Inside a robot's shoulder, a phenolic cable tube 15 mm across and 107 mm long is fixed only at its foot and runs up through a motor shaft with a 16 mm bore that spins at 1,530 rpm. Its upper end needs a guide that keeps it off the shaft while the tube itself turns by ±85° at up to 180°/s, without grease. The guide rests on two M3 posts, 21 mm either side of the axis, under a sheet-metal cable bridge that shares their screws; the tube's end reaches 3.5 mm above the posts' tops, and 1,000 guides are needed a year.

Between tube and shaft there is 0.5 mm all round, and the guide must use up less than that. Its bore is 15.3 mm, so the tube can move 0.15 mm sideways before it is held.

The tube's surface slides at only π x 15 x 0.5 = 24 mm/s. Acetal bears that dry, so no bearing is needed.

The guide is 5 mm thick. The tube ends 1.5 mm below its upper face and so can't rub on the bridge above. The shape is a ring with 4 mm of wall and two ears, 9 mm wide, that reach to the posts.

It is flat, so it is laser-cut from sheet. The two 3.2 mm screw holes are drilled in a jig afterwards. They are close on the M3 screws because they set where the bore sits.

CAD program (FreeCAD, mm):

```python
"""Shoulder tube guide."""

import FreeCAD as App
import Part
from FreeCAD import Vector

SIDES = (1, -1)

bearing = (20, 32, 7)  # bore, outside, width
tube = bearing[0] - 5
ENCODER_EARS = 21
GUIDE_T = 5
GUIDE_PLAY = 0.3
GUIDE_SCREW_HOLE = 3.2


def over_the_axis(hole, screw_hole, t):
    x, r = ENCODER_EARS, 9 / 2
    slot = Part.Wire([
        Part.LineSegment(Vector(-x, -r, 0), Vector(x, -r, 0)).toShape(),
        Part.Arc(Vector(x, -r, 0), Vector(x + r, 0, 0), Vector(x, r, 0)).toShape(),
        Part.LineSegment(Vector(x, r, 0), Vector(-x, r, 0)).toShape(),
        Part.Arc(Vector(-x, r, 0), Vector(-x - r, 0, 0), Vector(-x, -r, 0)).toShape(),
    ])
    part = Part.Face(slot).extrude(Vector(0, 0, t))
    part = part.fuse(Part.makeCylinder(hole / 2 + 4, t)).removeSplitter()
    part = part.cut(Part.makeCylinder(hole / 2, t))
    for side in SIDES:
        part = part.cut(Part.makeCylinder(screw_hole / 2, t, Vector(side * ENCODER_EARS, 0, 0)))
    return part


result = over_the_axis(tube + GUIDE_PLAY, GUIDE_SCREW_HOLE, GUIDE_T)
Part.show(result)
```
